An overhead cable must leave a moving carriage well above the work. This is the lower length of the post that carries it. Datum: floor of its seat, z = 0, in mm.

- Seat: bore 14.05, 10 deep, with an M4 set screw from the side at z = 5.
- Upper fitting: bore 14.1, 16 deep, glued on; its inner shoulder is at z = 102.
- The cable, 6.5 in diameter, comes down inside.
- The cable may pull sideways with up to 5 N at z = 188 if it snags.
- The post rides on the carriage, so keep it below 40 g.
- One per machine, 100 a year.

The two fittings settle the outside diameter and the length, so what remains is the wall. I take stock aluminium tube, 14 by 10 mm, sawn to 102 mm.

The 10 mm bore gives the cable 3.5 mm of play, enough to thread it through. The 2 mm wall stands up to the set screw; it also makes the tube far stronger than the cable asks. 5 N acts 178 mm above the seat's rim, which is 890 N mm over a section modulus of 199 mm³, or 4.5 MPa.

It weighs 21 g. The same tube in steel would weigh about 60 g, over the limit. Sawing and tumbling are not always enough before anodising: stock tube can be 0.1 mm over size, and at 14.1 mm it would not enter the 14.05 mm seat, nor the upper fitting once anodised. So measure both ends, and where they are over 14.0 mm, turn the lower 10 mm and the upper 16 mm down to 13.95 to 14.0 mm. The glue and the set screw take up the small play at each end.

CAD program (CadQuery, mm):

```python
"""Mast."""

import cadquery as cq

MAST_D = 14
MAST_L = 102
MAST_WALL = 2

bore = MAST_D - 2 * MAST_WALL

result = cq.Workplane("XY").circle(MAST_D / 2).circle(bore / 2).extrude(MAST_L)
```
